- Joins a swinging rinse pipe to the hollow servo that turns it, and leads the water through.
- Datum: the servo's axis, upright; z = 0 on its output face.
- Output face: 42 mm across, four M4 threads on 32 mm, water coming up the middle.
- A 10 x 2 O-ring seals the joint at the centre.
- Pipe: 10 mm outside, 8 mm bore, stainless. It rises to z = 195 and reaches 200 mm out.
- Motion: 120° to and fro, once a wafer.
- Deionised water at 0.3 MPa, with spray all round.
- Cap screws go in from above, with heads 7 mm across.
- Quantity: 120 a year.

Deionised water attacks plain steel and the pipe is stainless, so the hub is stainless 304 too. It is round throughout: turned from both ends and drilled.

The flange matches the servo's 42 mm face and is 8 mm thick, with four 4.5 mm holes. The stem is 20 mm across. That leaves 2.5 mm between it and the screw heads, so a key goes straight in.

The pipe stands in a 10.1 mm socket, 30 mm deep, and is bonded. Water pushes it out with 0.3 MPa × 80 mm² = 24 N over more than 900 mm² of bond, which is next to nothing. The depth is there to keep a pipe with 200 mm of reach upright. Below the socket the bore narrows to 8 mm, the pipe's own bore, and forms the shoulder on which the pipe stands.

A counterbore 14 mm wide and 1.5 mm deep squeezes the 2 mm O-ring by a quarter.

The part in FreeCAD (millimetres):

```python
"""Rinse hub."""

import math
import FreeCAD as App
import Part
from FreeCAD import Vector

GLUE = 0.1  # room for the bond, on the diameter
EDGE = 0.5  # broken edges
CLEAR = {3: 3.4, 4: 4.5, 5: 5.5, 6: 6.6, 8: 9, 10: 11, 12: 13.5, 16: 17.5}  # clearance holes
SEAL_SEAT = (14, 1.5)  # diameter and depth of the O-ring's counterbore
WATER_BORE = 8
ACTUATORS = {14: dict(square=75, body=70, length=53, pcd=88, out=52, out_pcd=40, bore=13.5, mouth=2, screw=5),
             11: dict(square=60, body=56, length=43, pcd=70, out=42, out_pcd=32, bore=8, mouth=0.5, screw=4)}
HUB_T = 8
HUB_D = ACTUATORS[11]["out"]
STEM_D = 20
RINSE_HUB_H = 40
RINSE_PIPE = (10, 8)  # outside, bore
RINSE_SOCKET = 10
UP = Vector(0, 0, 1)
DOWN = Vector(0, 0, -1)


def circle(pcd, count, z, start=0):
    """Points on a bolt circle."""
    angles = [math.radians(start + 360 * k / count) for k in range(count)]
    return [Vector(pcd / 2 * math.cos(a), pcd / 2 * math.sin(a), z) for a in angles]


def drill(shape, d, depth, places, along=DOWN):
    return shape.cut([Part.makeCylinder(d / 2, depth, p, along) for p in places])


def turned(*profile):
    """A closed profile of (diameter, z), revolved about z."""
    points = [Vector(d / 2, 0, z) for d, z in profile]
    section = Part.Face(Part.makePolygon(points + points[:1]))
    return section.revolve(Vector(0, 0, 0), UP, 360)


def output_holes(size, z):
    return circle(ACTUATORS[size]["out_pcd"], 4, z, 45)


part = turned((WATER_BORE, 0),
              (HUB_D - 2 * EDGE, 0), (HUB_D, EDGE),
              (HUB_D, HUB_T - EDGE), (HUB_D - 2 * EDGE, HUB_T),
              (STEM_D + 2, HUB_T), (STEM_D, HUB_T + 1),
              (STEM_D, RINSE_HUB_H - EDGE), (STEM_D - 2 * EDGE, RINSE_HUB_H),
              (RINSE_PIPE[0] + GLUE, RINSE_HUB_H), (RINSE_PIPE[0] + GLUE, RINSE_SOCKET),
              (WATER_BORE, RINSE_SOCKET))
part = drill(part, *SEAL_SEAT, [Vector(0, 0, 0)], UP)
part = drill(part, CLEAR[4], HUB_T, output_holes(11, HUB_T))

result = part
Part.show(result)
```
